Please design the reflective cover for the rover's rear housing, two a year.

Datum is the tray floor at the housing's rear right corner. The shell is 92 mm long and 110 mm wide, with upright walls to 131.5 mm. A hipped roof rises to the foot of a turret at 149.5 mm; the turret spans 34 to 88 mm forward and 31 to 79 mm to the left. Its walls end at 183.5 mm, and its cap slopes in to a flat top at 187.5 mm, 46 to 76 mm forward and 43 to 67 mm left.

Cover everything above 70 mm. Leads enter through a 10 mm hole in the right wall, 53.5 mm up. A frame with bars 6 mm wide goes over the housing's edges between 95.5 and 182.5 mm and leaves 0.4 mm for the cover. No load but wind and dust.

The shell has flat faces with straight edges, so a flat sheet can follow it without darts. I cut one cross from 0.3 mm metallised foil on a fabric scrim on the laser and crease it warm over a form. The middle is the turret's flat top, and four flaps fold down over cap, turret, roof and wall. Laid flat the cross is about 320 x 330 mm.

One piece leaves open seams only at the four corners. The frame's bars cover them between 95.5 and 182.5 mm, and tape closes them above and below. Each flap stops 0.3 mm short of the corner, so neighbours meet without overlapping; two layers would be 0.6 mm and not fit under the frame's 0.4 mm.

The creases have a 0.3 mm inside radius, equal to the thickness. The lower edge lies 61.5 mm above the floor, 3 mm over the top of the lead hole, so the cover needs no cut-out for it.

The part in CadQuery (millimetres):

```python
"""Foil blanket. Cut flat as a cross and folded: a top and four flaps, which meet in a seam at each corner.

X forward, Y left, Z up. The housing's rear right corner on the tray floor, the brief's datum, is at (-122, 2, -63.5).
"""

from math import degrees, tan
import cadquery as cq

GOLD_X, GOLD_Y, EAVE_Z, TURRET_X, TURRET_Y, TURRET_Z = (-122, -30), (2, 112), 68, (-88, -34), (33, 81), (86, 120)
TURRET_CAP = (12, 4)
BLANKET_T = 0.3
BLANKET_Z = -2
SEAM_GAP = 0.3


def bend(a, b, u, v, t, r):
    """A bend of sheet about the line from a to b, between the directions u and v."""
    section = cq.Wire.makePolygon([a + u * r, a + u * (r + t), b + u * (r + t), b + u * r], close=True)
    return cq.Solid.revolve(section, [], degrees(u.getAngle(v)), a, a + u.cross(v))


def gold_levels(floor):
    """The rear housing from the floor up, as ends in x, ends in y and height: a box, a hipped roof and a turret."""
    inset, rise = TURRET_CAP
    cap = [(a + inset, b - inset) for a, b in (TURRET_X, TURRET_Y)]
    return [(GOLD_X, GOLD_Y, floor), (GOLD_X, GOLD_Y, EAVE_Z), *[(TURRET_X, TURRET_Y, z) for z in TURRET_Z], (*cap, TURRET_Z[1] + rise)]


def blanket_flap(axis, end):
    """One side of the blanket, folded down from the top over the edges of the shell; gives the line where it leaves the top, and its pieces."""
    out, across = (cq.Vector(*v, 0) for v in ((1, 0), (0, 1))[::1 - 2 * axis])
    edges = [
        [out * plan[axis][end] + across * v + cq.Vector(0, 0, z) for v in (plan[1 - axis][0] + SEAM_GAP, plan[1 - axis][1] - SEAM_GAP)]
        for *plan, z in gold_levels(BLANKET_Z)[::-1]
    ]
    out = out * (2 * end - 1)
    ways = [out] + [(b[0] - a[0] - across * (b[0] - a[0]).dot(across)).normalized() for a, b in zip(edges, edges[1:])]
    normals = [cq.Vector(0, 0, w.dot(out)) - out * w.z for w in ways]
    backs, pieces = [], []
    for edge, before, after, u, v in zip(edges, ways, ways[1:], normals, normals[1:]):
        sense = 1 if after.dot(u) < 0 else -1
        radius = BLANKET_T * (1 if sense > 0 else 2)
        back = radius * tan(before.getAngle(after) / 2)
        backs.append(back)
        a, b = [p - before * back - u * (sense * radius) for p in edge]
        pieces.append(bend(a, b, u * sense, v * sense, BLANKET_T, BLANKET_T))
    for upper, lower, along, normal, start, stop in zip(edges, edges[1:], ways[1:], normals[1:], backs, backs[1:] + [0]):
        panel = cq.Wire.makePolygon([p + along * start for p in upper] + [p - along * stop for p in lower[::-1]], close=True)
        pieces.append(cq.Solid.extrudeLinear(panel, [], normal * BLANKET_T))
    return (edges[0][0] - out * backs[0]).toTuple()[axis], pieces


# The seams are closed with polyimide tape, which is not drawn
top = gold_levels(BLANKET_Z)[-1][2]
flaps = [blanket_flap(axis, end) for axis in (0, 1) for end in (0, 1)]
x0, x1, y0, y1 = [fold for fold, _ in flaps]
result = cq.Workplane("XY", origin=(x0, y0, top)).box(x1 - x0, y1 - y0, BLANKET_T, centered=False)
for _, pieces in flaps:
    for piece in pieces:
        result = result.union(cq.Workplane(obj=piece))
```
